Please design the cross wall between the bow passage and the rack room of a welded aluminium boat. Four a year.

Heights are from the boat's datum. Inside the skin the section is 1,001 mm wide at z 2,550, and runs from z 1,696 at the keel to z 3,764 at the crown. Each quarter is a cubic curve, its handles 0.60 of half width and height below and 0.62 above. A 6 mm stringer, 45 mm deep, passes on each side at z 2,550. Two bearers, 80 x 40 mm, end on the aft face at y ±290, with their tops at z 2,030; each brings up to 1 kN. Bottom stringers, 6 mm thick, end below them.

The wall needn't be watertight. A fitter must crawl through, and a cover of 430 x 830 x 6 mm must pass edgewise. Bilge water must drain aft along the keel.

The wall stiffens the skin and ends two lightly loaded bearers, so a flat plate does it. I take 6 mm 5052-H32, which welds well and stands sea water, and laser-cut it in one piece with no bends.

The outline stays 0.15 mm inside the skin as a root gap, with a notch on each side so that the stringers run through unbroken.

The crawl way is 460 wide and 860 high, centred at z 2,640. The height lets the 830 mm cover pass with 30 mm to spare. Its corners have a 30 mm radius so that no crack starts there. At least 220 mm of plate stays on each side, and 490 mm above the drain, which leaves a deep floor behind the bearers' ends.

A half-round of 22 mm radius at the keel drains the bow. It sits at the lowest point, so no puddle stays ahead of the plate.

The part in build123d (millimetres):

```python
"""Fore bulkhead. Open for a fitter, and drained to the rack room's pump."""

import functools
import math
from build123d import *

LENGTH = 15750
WIDEST = 2550  # height of the widest line, where the hull's and the deck's plates meet
SKIN = 6
FIT = 0.15  # root gap of a weld, once the plate is trimmed and dogged down
STEM = 30  # depth of the stem bars
JOINT = 12380  # the stern section unbolts here
HULL = [(STEM, 20, 1935, 1.00, 3165, 1.00, 335), (560, 105, 1800, 0.80, 3350, 0.80, 240), (1280, 220, 1735, 0.68, 3515, 0.68, 110),
        (2300, 350, 1700, 0.62, 3652, 0.62, 0), (3400, 485, 1690, 0.60, 3755, 0.62, 0), (4500, 595, 1690, 0.60, 3830, 0.64, 0),
        (5500, 690, 1695, 0.60, 3880, 0.68, 0), (6500, 770, 1700, 0.61, 3910, 0.74, 0), (7800, 845, 1705, 0.63, 3885, 0.81, 0),
        (9000, 880, 1730, 0.66, 3815, 0.85, 0), (10300, 900, 1795, 0.69, 3740, 0.88, 0), (11500, 900, 1885, 0.72, 3665, 0.90, 0),
        (12600, 885, 1985, 0.75, 3580, 0.92, 0), (13700, 852, 2095, 0.77, 3480, 0.94, 0), (14700, 805, 2225, 0.79, 3370, 0.96, 0),
        (LENGTH, 735, 2415, 0.80, 3240, 0.98, 0)]
UP, DOWN = 1, -1
FORE_HATCH = ((3690, 185), (6400, 490))  # x and half width of each end
MAIN_HATCH = ((6400, 560), (8750, 633))  # carries the mast
ENGINE_HATCH = (MAIN_HATCH[1], (10240, 680))
HATCHES = (FORE_HATCH, MAIN_HATCH, ENGINE_HATCH)
HATCH_GAP, LEDGE, LEDGE_LAP = 3, 12, 45
BAY_HEAD = 10860
BAY_HALF = 720
BAY_END_HALF = 660
BAY_WALL = 5
FLOOR_TOP, FLOOR = 2630, 10  # the bay's floor
MAST_FOOT, MAST_TOP = 3950, 6140


@functools.cache
def row_slopes(*rows):
    rates = [[(v - u) / (b[0] - a[0]) for u, v in zip(a, b)] for a, b in zip(rows, rows[1:])]
    return [rates[0], *([2 * p * q / (p + q) if p * q > 0 else 0 for p, q in zip(a, b)] for a, b in zip(rates, rates[1:])), rates[-1]]


def fair(rows, x):
    """The row at x, on smooth curves that pass through the rows and never overshoot them."""
    slopes = row_slopes(*rows)
    k = min(max(sum(row[0] <= x for row in rows) - 1, 0), len(rows) - 2)
    h = rows[k + 1][0] - rows[k][0]
    t = (x - rows[k][0]) / h
    return [(1 + 2 * t) * (1 - t) ** 2 * a + t * (1 - t) ** 2 * h * p + t * t * (3 - 2 * t) * b + t * t * (t - 1) * h * q
            for a, b, p, q in zip(rows[k], rows[k + 1], slopes[k], slopes[k + 1])]


def on_curve(poles, axis, value):
    """The other coordinate of a cubic curve where coordinate `axis` has that value."""
    at = lambda t, i: (1 - t) ** 3 * poles[0][i] + 3 * t * (1 - t) * ((1 - t) * poles[1][i] + t * poles[2][i]) + t ** 3 * poles[3][i]
    low, high, rising = 0.0, 1.0, poles[3][axis] > poles[0][axis]
    for _ in range(40):
        t = (low + high) / 2
        low, high = (t, high) if (at(t, axis) < value) == rising else (low, t)
    return at(t, 1 - axis)


def quarter(half, height, full):
    """Poles of a quarter section, from its widest point to its crown; fullness 0.55 is an ellipse."""
    return [(half, 0), (half, full * height), (full * half, height), (0, height)]


@functools.cache
def station(x, side, inset=0):
    """Half beam, height, fullness and rake of the deck (UP) or hull (DOWN) at x, inset under its outside."""
    pick = lambda r: (r[1], r[4] - WIDEST, r[5], r[6] / (r[4] - WIDEST)) if side == UP else (r[1], WIDEST - r[2], r[3], 0)
    (half, height, full, rake), ahead = pick(fair(HULL, x)), pick(fair(HULL, x + 1))
    return half - inset * math.hypot(1, ahead[0] - half), height - inset * math.hypot(1, ahead[1] - height), full, rake


def skin_z(x, y, side, inset=0):
    """Height of the deck or hull over a point of the plan."""
    rise, foot = 0, x
    for _ in range(12 if station(x, side)[3] else 1):
        foot = x - rise * station(foot, side)[3]
        rise = on_curve(quarter(*station(foot, side, inset)[:3]), 0, abs(y))
    return WIDEST + side * rise


def hatch_plan(ends, grow=0):
    """A hatch from above; the corners away from the seams between the hatches are round."""
    (x0, y0), (x1, y1) = ends
    with BuildSketch() as plan:
        Polygon((x0 - grow, -y0 - grow), (x1 + grow, -y1 - grow), (x1 + grow, y1 + grow), (x0 - grow, y0 + grow), align=None)
        corners = [v for v in plan.vertices() if all(abs(v.X - seam) > 200 for seam, _ in MAIN_HATCH)]
        if corners:
            fillet(corners, 80 + grow)
    return plan.sketch


def bay_half(x):
    return BAY_HALF + (BAY_END_HALF - BAY_HALF) * max(x - JOINT, 0) / (LENGTH - JOINT)


TOP = (Align.CENTER, Align.CENTER, Align.MAX)
HANDS = (-1, 1)  # port, starboard


def sunk(places, depth):
    return [at * Pos(0, 0, -depth) for at in places]


def drill(places, d, depth, over=0):
    """Holes down from each place, begun `over` above it."""
    with Locations(*sunk(places, -over)):
        Cylinder(d / 2, depth + over, align=TOP, mode=Mode.SUBTRACT)


def window(u0, u1, v0, v1, radius=0, mode=Mode.SUBTRACT):
    with Locations(((u0 + u1) / 2, (v0 + v1) / 2)):
        RectangleRounded(abs(u1 - u0), abs(v1 - v0), radius, mode=mode) if radius else Rectangle(abs(u1 - u0), abs(v1 - v0), mode=mode)


PLATE, JOINT_FORE, JOINT_AFT = 6, 8, 20  # frames and bulkheads; the two plates of the joint
BULKHEADS = (2310, 3600, 5100, 7250, 10700)
FRAMES = (3000, 4350, 5700, 6250, 6950, 7900, 8550, 9100, 9900, 11450, 11760, 13200, 14070, 14900)
STRINGER_Y = 290
STRINGER_TOP = 1950
SIDE_STRINGER = 45
LIMBER = 22
CRAWL_Z = 2640
CRAWL_WAY = (460, 860)
KEEL_PLAN, SEAT_FOOT, SEAT = (6140, 7550, 170), 1700, 50  # ends and half width of the keel's flange and seat
PALM_PLAN, PALM_FOOT, PALM = (11270, 11490, 190), 1860, 50  # the legs stand on a thick plate that is let into the bottom under a frame
TRANSIT = 150
SMALL_TRANSIT = 70
SLEEVE_WALL = 5
TRANSIT_HOLE, SMALL_TRANSIT_HOLE = [d + 2 * (SLEEVE_WALL + FIT) for d in (TRANSIT, SMALL_TRANSIT)]
CONDUIT = SMALL_TRANSIT + 2 * SLEEVE_WALL
CONDUIT_BEND = 160
CONDUIT_RISER = 4900
SONAR_LANE = (0, SEAT_FOOT + SEAT + CONDUIT_BEND)
JOINT_FLANGE = 55  # the joint's plates stand this far into the bay, where a spanner reaches their bolts


def hatch_half(x):
    """Half width of the hatch at x; 0 where there is none."""
    return max([y0 + (y1 - y0) * (x - x0) / (x1 - x0) for (x0, y0), (x1, y1) in HATCHES if x0 < x < x1], default=0)


def hatch_opening(grow=0):
    return hatch_plan(FORE_HATCH, HATCH_GAP + grow) + hatch_plan((MAIN_HATCH[0], ENGINE_HATCH[1]), HATCH_GAP + grow)


def hull_section(x, thick, inset=SKIN + FIT):
    """The room inside the skin (y, z) for a plate that stands from x to x + thick."""
    sizes = {side: [min(pair) for pair in zip(station(x, side, inset), station(x + thick, side, inset))] for side in (UP, DOWN)}
    return Face(Wire([Edge.make_bezier(*((hand * a, WIDEST + side * u, 0) for a, u in quarter(*sizes[side][:3])[::order]))
                      for hand, side, order in ((1, UP, 1), (-1, UP, -1), (-1, DOWN, 1), (1, DOWN, -1))]))


def ledge_half(x):
    """How far out the hatches' ledge reaches at x; 0 where there is none."""
    return hatch_half(x) and hatch_half(x) + LEDGE_LAP + 10


def cross_plate(x, thick=PLATE):
    """What every frame and bulkhead starts from: the section, notched for stringers, keel seat, palm, conduit and bay."""
    notch = max(PLATE / 2 + FIT, 0.4 * thick)
    with BuildSketch() as plate:
        add(hull_section(x, thick))
        for hand in HANDS:
            if BULKHEADS[0] < x < JOINT - JOINT_FORE:
                window(hand * (station(x, UP, SKIN + FIT)[0] - SIDE_STRINGER - 1.5), hand * 1000, WIDEST - notch, WIDEST + notch)
            if BULKHEADS[1] < x < BULKHEADS[4]:
                window(hand * (STRINGER_Y - notch), hand * (STRINGER_Y + notch), 0, STRINGER_TOP)
        for (fore, aft, half), top in ((KEEL_PLAN, SEAT_FOOT + SEAT), (PALM_PLAN, PALM_FOOT + PALM)):
            if fore < x < aft:
                window(-half - FIT, half + FIT, 0, top)
        if CONDUIT_RISER < x < FRAMES[3] + PLATE:
            with Locations(SONAR_LANE):
                Circle(CONDUIT / 2 + FIT, mode=Mode.SUBTRACT)
        if x in FRAMES and x > BAY_HEAD:
            window(-bay_half(x) - BAY_WALL - FIT, bay_half(x) + BAY_WALL + FIT, FLOOR_TOP - FLOOR, MAST_FOOT)
        elif BAY_HEAD < x <= JOINT:
            window(JOINT_FLANGE - BAY_HALF, BAY_HALF - JOINT_FLANGE, FLOOR_TOP, MAST_FOOT)
        elif x > BAY_HEAD:
            window(-bay_half(x), bay_half(x), FLOOR_TOP, MAST_FOOT)
    return plate.sketch


def bulkhead(x, thick=PLATE, lanes=(), holes=(), play=0):
    """Watertight; under a hatch its head is welded to the ledge's bridge. With holes for the transits' sleeves at `lanes`, and for bolts."""
    with BuildPart() as part:
        with BuildSketch(Plane.YZ.offset(x)):
            add(cross_plate(x, thick))
            if ledge_half(x):
                half = (hatch_opening(LEDGE_LAP).face() & Edge.make_line((x + thick, 0), (x + thick, 1000))).bounding_box().max.Y + 3 * FIT
                with BuildSketch(mode=Mode.SUBTRACT):
                    window(-half, half, 3000, MAST_TOP, mode=Mode.ADD)
                    add(hull_section(x, thick, SKIN + LEDGE + 2 * FIT), mode=Mode.SUBTRACT)
            if lanes:
                with Locations(*[(hand * y, z) for y, z in lanes for hand in HANDS]):
                    Circle(TRANSIT_HOLE / 2 + play, mode=Mode.SUBTRACT)
        extrude(amount=thick)
        for places, d in holes:
            drill(places, d, JOINT_FORE + JOINT_AFT)
    return part.part


with BuildPart() as part:
    add(bulkhead(BULKHEADS[1]))
    with BuildSketch(Plane.YZ.offset(BULKHEADS[1])):
        with Locations((0, CRAWL_Z)):
            RectangleRounded(*CRAWL_WAY, 30)
        with Locations((0, skin_z(BULKHEADS[1], 0, DOWN, SKIN))):
            Circle(LIMBER)
    extrude(amount=PLATE, mode=Mode.SUBTRACT)

result = part.part
```
